Two of these carry an outdoor transformer of about 6,700 kg on its foundation, so 400 are needed a year. Each lies across the tank, whose flat floor is 730 wide and has its underside 150 above the foundation; measured from the tank's centre, the core's weight comes down on a line 500 along, and two M20 foundation bolts stand at 535 along, 410 to either side. When the tank is lifted by its side walls, each must also carry half the core and coils, about 1,750 kg, across the tank's width, and its ends stick out where people walk and reach.

A channel suits this job: one flange lies under the floor, the other on the foundation, and the web joins them. It is S235, 150 high, 75 wide and 8 thick, sawn to 1,090, drilled, welded to the floor and painted.

The back of the web stands at 500 along, so the core's weight goes almost straight down through it. In a lift the skid is a beam: 17.2 kN in the middle of 730 gives 3.1 kN m, and on a section modulus of 102 cm3 that is 31 MPa.

The flanges point outward. This puts the two 22 holes 35 from the web's back, with 27 between hole centre and web for the nut, and leaves the side open for a spanner. The holes also lie 45 outside the tank's sides. The length gives a wider stance than the tank itself. The exposed ends have their edges broken by 0.5.

CAD program (FreeCAD, mm):

```python
"""Skid. x points outward along the tank, from the web's back, which stands 500 from the tank's centre; y runs across the tank from its middle; z = 0 is mid-height, 75 above the foundation."""

import FreeCAD as App
import Part
from FreeCAD import Vector

CLEAR = {5: 5.5, 6: 6.6, 8: 9, 10: 11, 12: 14, 16: 18, 20: 22}
PLATE_BREAK = 0.5
SKID_H, SKID_W, SKID_T, SKID_L, SKID_Y = 150, 75, 8, 1090, 500
ANCHOR_X, ANCHOR_Y = 410, 535  # foundation bolts on the standard gauges 820 x 1070
SIDES = (-1, 1)
SKID_HOLES = [(ANCHOR_Y - SKID_Y, s * ANCHOR_X, CLEAR[20]) for s in SIDES]
h = SKID_H
w = SKID_W
t = SKID_T
length = SKID_L
lower = SKID_HOLES

profile = [
    (0, -h / 2),
    (w, -h / 2),
    (w, -h / 2 + t),
    (t, -h / 2 + t),
    (t, h / 2 - t),
    (w, h / 2 - t),
    (w, h / 2),
    (0, h / 2),
    (0, -h / 2),
]
wire = Part.makePolygon([Vector(x, -length / 2, z) for x, z in profile])
part = Part.Face(wire).extrude(Vector(0, length, 0))

end_edges = [e for e in part.Edges if abs(e.CenterOfMass.y) > length / 2 - 0.01]
part = part.makeChamfer(PLATE_BREAK, end_edges)

for x, y, d in lower:
    part = part.cut(Part.makeCylinder(d / 2, t, Vector(x, y, -h / 2)))

result = part
Part.show(result)
```
